Housing for a steered drive wheel's gears, in an oil bath filled to z 260. Datum: steering axis (x, y) and floor (z).

- Wheel shaft along y at z 115: bearing 55 × 17, put in from the wheel's side against a shoulder at y 34; seal 62 across, y 8 to 17.
- Crown wheel 140 across, about y 45–60. A cover closes the end at y 108: spigot 146 with an O-ring at y 102–105, six M6 on 161.
- Upright layshaft at y 73: bearing 47, shoulder at z 200; gear 116 across, z 250–272, driven by a 38 mm pinion on the steering axis, whose shaft ends at z 247.
- Lid at z 278 carries the case: M6 at radius 67, at 15/65/115/165° round the layshaft and 195/245/295/345° round the steering axis; 6 mm dowels at x ±67, y 36.5.
- Tyre: 230 across, y ±35; its hollow, 180 across, opens toward +y.

The wheel brings 9 kN upward at y 0 and 3.5 kN along x at the floor. Filler plug M12 × 1.5 in front. 200 yearly.

The case joins two shafts at right angles, holds oil and carries the wheel. Ductile iron, sand cast with two cores, gives that closed shape at 200 a year and stands shocks. The outside is drafted 1.5° from a parting through both axes. The top, the cover end and the wheel end are milled, with a tapped plug hole in front. The tub's inside must be milled too, from the top, with 3 mm of stock on floor and walls: the motor's shaft ends 1 mm over the floor and the gear turns 2 mm off the wall, and a sand-cast face can stray by 1 mm or more.

A drum 176 mm across dips into the wheel's hollow; its 146 bore clears the crown wheel by 3 mm all round. Above, a tub with 14 mm walls holds the spur gears. Its underside is at z 236, 6 mm over the tyre.

Between them an oval neck, 108 × 66 mm, surrounds the layshaft's bearing. The wheel load acts 72 mm beside it: 9,000 × 72 / 38,900 = 17 MPa. The push along x adds 3,500 × 236 / 71,100 = 12. Bearing seats are bored 0.03 mm under size to grip the outer rings.

The cover's O-ring stands 0.5 mm proud of the bore all round, and a square edge at the drum's mouth would shave it. So the mouth has a 20° lead-in, 2 mm long: it opens to 147.5 mm, over the ring's 147, and ends at y 106, so that the ring still seals on the full bore.

CAD program (build123d, mm):

```python
"""Gear case."""

import math
from collections import namedtuple
from build123d import *

SEAT_GRIP = 0.03
WHEEL_D = 230
AXLE_Z = WHEEL_D / 2
SPUR_MODULE = 2
MOTOR_TEETH = 17
LAY_TEETH = 56
LAY_Y = SPUR_MODULE * (MOTOR_TEETH + LAY_TEETH) / 2
TUB_R, TUB_WALL, TUB_Z = 74, 14, (236, 246, 278)  # underside, floor, rim
DRUM_D, DRUM_BORE, DRUM_Y = 176, 146, (30, 41, 108)  # back, floor, mouth
MOUTH_LEAD = (2, 20)  # length and angle of the lead-in for the cover's O-ring
BOSS_D, BOSS_Y, SEAL_D = 84, 8, 62
TAPER_Y = (17, 100)
PLUG_D = 12
FILL_AT = (62, 260)
LAY_BEARING_D, LAY_BEARING_Z = 47, (200, 274)  # the shoulders in the case and on the gear
LAY_RELIEF_D, TAPER_RELIEF_D = 40, 48  # behind the bearings' shoulders
COVER_THREAD = 15
CASE_THREAD = 16
DOWEL_DEEP = 12
Taper = namedtuple("Taper", "bore outside width cone cup corner roller rollers angle lean apex reach")
WHEEL_TAPER = Taper(30, 55, 17, 17, 13, 1, 5.9, 19, 15.996, 14.064, -76.837, 87.448)  # 32006
TAPER_T = WHEEL_TAPER.width
TAPER_SEAT_D = WHEEL_TAPER.outside - SEAT_GRIP
LAY_SEAT_D = LAY_BEARING_D - SEAT_GRIP
CUT, KEEP = Mode.SUBTRACT, Mode.INTERSECT
SIDES = (-1, 1)


def across(axis, level):
    """The sketch plane square to an axis. It shows (y, z) for "x", (x, z) for "y" and (x, y) for "z"."""
    return {"x": Plane.YZ.offset(level), "y": Plane.XZ.offset(-level), "z": Plane.XY.offset(level)}[axis]


def spot(axis, level, u, v):
    return {"x": (level, u, v), "y": (u, level, v), "z": (u, v, level)}[axis]


def outline(corners):
    """A sketch through corners (u, v) or (u, v, radius)."""
    with BuildSketch(mode=Mode.PRIVATE) as sketch:
        with BuildLine():
            Polyline(*[c[:2] for c in corners], close=True)
        make_face()
        for c in corners:
            if len(c) > 2 and c[2]:
                fillet(sketch.vertices().sort_by_distance((c[0], c[1], 0))[0], c[2])
    return sketch.sketch


def both_sides(half, index=0):
    """The corners of a symmetric outline from those of one half; index says which coordinate changes its sign."""
    return half + [tuple(-v if i == index else v for i, v in enumerate(c)) for c in half[::-1] if c[index]]


def bolt_circle(pcd, count, start=0, centre=(0, 0)):
    turns = [math.radians(start + 360 * k / count) for k in range(count)]
    return [(centre[0] + pcd / 2 * math.cos(t), centre[1] + pcd / 2 * math.sin(t)) for t in turns]


def prism(axis, start, end, shape, mode=Mode.ADD, at=Location()):
    """Extrudes a sketch, or an outline of corners, along an axis."""
    sketch = outline(shape) if isinstance(shape, list) else shape
    plane = Plane(at * across(axis, start).location)
    way = plane.z_dir * (-1 if axis == "y" else 1) * math.copysign(1, end - start)
    return extrude(plane * sketch, abs(end - start), dir=way, mode=mode)


def rods(axis, start, end, d, places=((0, 0),), mode=Mode.ADD):
    turn = {"x": (0, 90, 0), "y": (90, 0, 0), "z": (0, 0, 0)}[axis]
    with Locations(*[spot(axis, (start + end) / 2, u, v) for u, v in places]):
        Cylinder(d / 2, abs(end - start), rotation=turn, mode=mode)


def holes(axis, start, end, d, places=((0, 0),)):
    rods(axis, start, end, d, places, CUT)


def slot(v0, v1, w, u=0):
    with BuildSketch(mode=Mode.PRIVATE) as sketch:
        with Locations((u, (v0 + v1) / 2)):
            SlotOverall(v1 - v0, w, rotation=90)
    return sketch.sketch


COVER_SCREWS = bolt_circle((DRUM_D + DRUM_BORE) / 2, 6)
RIM_R = TUB_R - TUB_WALL / 2
CASE_SCREWS = [(RIM_R * math.cos(math.radians(a)), RIM_R * math.sin(math.radians(a)) + LAY_Y * (a < 180)) for a in (15, 65, 115, 165, 195, 245, 295, 345)]
CASE_DOWELS = [(side * RIM_R, LAY_Y / 2) for side in SIDES]


def shifted(places, du, dv):
    return [(u + du, v + dv) for u, v in places]


def tub_outline(r):
    return slot(-r, LAY_Y + r, 2 * r)


DRAFT = math.tan(math.radians(1.5))


def gear_case_body(stock=0):
    """The gear case's outside, drafted from its parting at x = 0, with stock on its three machined faces."""
    with BuildPart(mode=Mode.PRIVATE) as body:
        prism("z", TUB_Z[0], TUB_Z[2] + stock, tub_outline(TUB_R))
        rise = lambda x: x * DRAFT
        prism("y", -100, 200, both_sides([(0, TUB_Z[0]), (100, TUB_Z[0] + rise(100)), (100, TUB_Z[2] + stock - rise(100) * bool(stock)), (0, TUB_Z[2] + stock)]), KEEP)
        with BuildPart():
            rods("y", DRUM_Y[0], DRUM_Y[2] + stock, DRUM_D, [(0, AXLE_Z)])
            prism("z", 0, 250, both_sides([(0, DRUM_Y[0]), (100, DRUM_Y[0] + rise(100)), (100, DRUM_Y[2] + stock - rise(100) * bool(stock)), (0, DRUM_Y[2] + stock)]), KEEP)
        with BuildPart():
            rods("y", BOSS_Y - stock, DRUM_Y[1], BOSS_D, [(0, AXLE_Z)])
            prism("z", 0, 250, both_sides([(0, BOSS_Y - stock), (100, BOSS_Y - stock + rise(100) * bool(stock)), (100, 50), (0, 50)]), KEEP)
        with BuildSketch(Plane.XY.offset(160)):
            with Locations((0, LAY_Y - 1)):
                Ellipse(54, 33)
        extrude(amount=TUB_Z[1] - 162)
    return body.part


with BuildPart() as case:
    add(gear_case_body())
    prism("z", TUB_Z[1], TUB_Z[2], tub_outline(TUB_R - TUB_WALL), CUT)
    holes("z", LAY_BEARING_Z[0], TUB_Z[1], LAY_SEAT_D, [(0, LAY_Y)])
    holes("z", 180, LAY_BEARING_Z[0], LAY_RELIEF_D, [(0, LAY_Y)])
    axle = [(0, AXLE_Z)]
    holes("y", DRUM_Y[1], DRUM_Y[2], DRUM_BORE, axle)
    long, angle = MOUTH_LEAD
    with Locations((0, DRUM_Y[2] - long / 2, AXLE_Z)):
        Cone(DRUM_BORE / 2, DRUM_BORE / 2 + long * math.tan(math.radians(angle)), long, rotation=(-90, 0, 0), mode=CUT)  # widens toward the mouth
    holes("y", BOSS_Y, TAPER_Y[0], SEAL_D, axle)
    holes("y", BOSS_Y, TAPER_Y[0] + TAPER_T, TAPER_SEAT_D, axle)
    holes("y", BOSS_Y, DRUM_Y[1], TAPER_RELIEF_D, axle)
    holes("y", DRUM_Y[2] - COVER_THREAD, DRUM_Y[2], 6, shifted(COVER_SCREWS, 0, AXLE_Z))
    holes("z", TUB_Z[2] - CASE_THREAD, TUB_Z[2], 6, CASE_SCREWS)
    holes("z", TUB_Z[2] - DOWEL_DEEP, TUB_Z[2], 6, CASE_DOWELS)
    holes("x", -TUB_R, TUB_WALL - TUB_R, PLUG_D, [FILL_AT])

result = case.part
```
